A benchtop curing unit has a round body spun from 2 mm 5052 aluminium. Its flat control panel needs a housing on the curved front wall.

- Body: vertical axis, outside radius 221 mm, wall straight from 30 to 187 mm above the bench. The housing stays on it for good and is painted with it.
- Panel: 227 x 76 x 5 mm. Its back lies flat, 228 mm ahead of the body's axis, with its centre 94 mm above the bench. Four M3 x 10 screws pass through it at ±107 mm across and ±31 mm up from that centre.
- Behind the panel, a 158 x 54 mm circuit board centred 16 mm to the left, and a push button 84 mm to the right, need free room. The body's wall has a 200 x 60 mm opening there.
- The outside should run into the body without a crevice.
- Load: finger pressure only. Indoor use, 15 to 35 °C.
- 60 a year.

A flat panel on a round wall needs a housing of uneven depth: 7 mm at the middle and about 44 mm at the ends. Milled from solid, most of the block would become chips. At 60 a year a sand-casting pattern is affordable, and A356 can be welded to the 5052 body.

The sides have 1.5 degrees of draft towards the face, so the pattern draws out of the sand. Walls are 4 mm. The face is 5 mm, which gives the M3 panel screws 1.7 diameters of thread.

The 8 mm outer edges leave a flat of about 227 x 78 mm, just enough to seat the panel. A 200 x 60 mm window in it matches the body's opening and passes the board and button.

The back is a saddle of 221.15 mm radius, 0.15 mm clear of the wall for fitting before welding. The 4 mm walls run straight down to the saddle, and a weld all round from outside forms the blend into the body, so that the painted joint shows no crevice. Along the top and bottom the weld is dressed to a 4 mm radius. At the ends, where wall and body meet at about 125 degrees, that would leave only 0.5 mm of weld over the joint; a 12 mm radius there leaves 1.5 mm. A blend cast on the housing would run out to a knife edge, less than 0.5 mm thick over its last millimetre: sand wouldn't fill it, and the weld would burn it away. The saddle, the face and the screw holes are milled after casting, since sand holds a part of this length only to about a millimetre; the pattern carries 2 mm extra on saddle and face for this.

The part in build123d (millimetres):

```python
"""Pod. The origin is the centre of the panel's back: x to the right, y up, z forward, away from the body."""

from math import radians, tan
from build123d import *

def corners(x, y):
    return [(-x, -y), (x, -y), (x, y), (-x, y)]


SHELL_R = 221
POD_Y = -228
POD_W, POD_H, POD_EDGE, POD_DRAFT = 243, 94, 8, 1.5
POD_DEPTH, POD_WALL, POD_FACE, POD_WINDOW, WELD_GAP = 52, 4, 5, (200, 60, 10), 0.15
PANEL_SCREWS = corners(107, 31)


def pod_box(inset, top):
    """The pod's drafted box, set in from its outside."""
    flare = 2 * POD_DEPTH * tan(radians(POD_DRAFT)) - 2 * inset
    with BuildPart() as p:
        with BuildSketch(Plane.XY.offset(-POD_DEPTH)):
            Rectangle(POD_W + flare, POD_H + flare)
        extrude(amount=POD_DEPTH + top, taper=POD_DRAFT)
        fillet(p.edges().sort_by(Axis.Z)[4:], POD_EDGE - inset)
    return p.part


def saddle(r):
    return Solid.make_cylinder(r, 2 * POD_H, Plane((0, -POD_H, POD_Y), (0, 0, -1), (0, 1, 0)))


with BuildPart() as p:
    add(pod_box(0, 0))  # its plain walls end at the saddle; the dressed weld forms the blend
    add([saddle(SHELL_R + WELD_GAP), pod_box(POD_WALL, -POD_FACE)], mode=Mode.SUBTRACT)
    with BuildSketch():
        RectangleRounded(*POD_WINDOW)
        with Locations(*PANEL_SCREWS):
            Circle(3 / 2)
    extrude(amount=-POD_FACE, mode=Mode.SUBTRACT)

result = p.part
```
